Two bent steel tubes edge the body of a forestry tractor, and their ends are sawn square and left open. Each end needs closing so that rain, mud and wash water stay out of the tube. The tube measures 40 mm outside with a 3 mm wall, so its bore is 34 mm; nothing may stand out past the 40 mm outline, where branches slide along. The closure carries no load beyond knocks from brash. With four ends on a machine and 20 machines a year, 80 are needed.

A plain disc welded on the end face does the job. A plug inside the bore would need a closer fit to a tube whose inside is not machined.

The disc is 38 mm across. That leaves a 1 mm step all round on the 40 mm tube for a small seal weld, and the disc still overlaps the 34 mm bore by 2 mm, so it can't drop in while it is being tacked.

It is 3 mm thick, the same as the tube's wall, so both edges heat alike and neither burns away first. S235 welds readily to the tube, and the discs are laser-cut from sheet. The finished tube is powder-coated together with the body.

The part in build123d (millimetres):

```python
"""Sill cap."""

from functools import cache
from math import acos, sin, tan
from build123d import *

X, Y, Z = (1, 0, 0), (0, 1, 0), (0, 0, 1)
TUBE_D = 40
TUBE_WALL = 3


def sketch_plane(axis, level=0):
    """The plane across an axis at a level, and the way in which levels rise."""
    if isinstance(axis, Plane):
        return axis.offset(level), axis.z_dir
    return {X: Plane.YZ.offset(level), Y: Plane.XZ.offset(-level), Z: Plane.XY.offset(level)}[axis], Vector(axis)


def path(points, closed=False):
    """Straight lines through (u, v); a third number rounds that corner."""
    spots, runs = [Vector(p[0], p[1]) for p in points], []
    for k, p in enumerate(points):
        if len(p) < 3 or not p[2]:
            runs.append([spots[k]])
            continue
        a, b = ((spots[j % len(spots)] - spots[k]).normalized() for j in (k - 1, k + 1))
        half = acos(a.dot(b)) / 2
        back, rise = p[2] / tan(half), p[2] / sin(half) - p[2]
        runs.append([spots[k] + a * back, spots[k] + (a + b).normalized() * rise, spots[k] + b * back])
    edges = []
    for run, following in zip(runs, runs[1:] + [runs[0] if closed else None]):
        if len(run) == 3:
            edges.append(Edge.make_three_point_arc(*run))
        if following and (following[0] - run[-1]).length > 1e-6:
            edges.append(Edge.make_line(run[-1], following[0]))
    return Wire(edges)


def pad(axis, outline, start, end, mode=Mode.ADD):
    """Extrudes an outline, or a tuple of outlines, between two levels of an axis."""
    plane, way = sketch_plane(axis, start)
    faces = [plane * Face(o if isinstance(o, Wire) else path(o, True)) for o in (outline if isinstance(outline, tuple) else (outline,))]
    extrude(faces, abs(end - start), dir=way * (1 if end > start else -1), mode=mode)


def boss(axis, d, start, end, spots=((0, 0),), mode=Mode.ADD):
    pad(axis, tuple(Wire.make_circle(d / 2, Plane((*spot, 0))) for spot in spots), start, end, mode)


@cache
def make_sill_cap():
    with BuildPart() as cap:
        boss(Z, TUBE_D - 2, 0, TUBE_WALL)
    return cap.part


result = make_sill_cap()
```
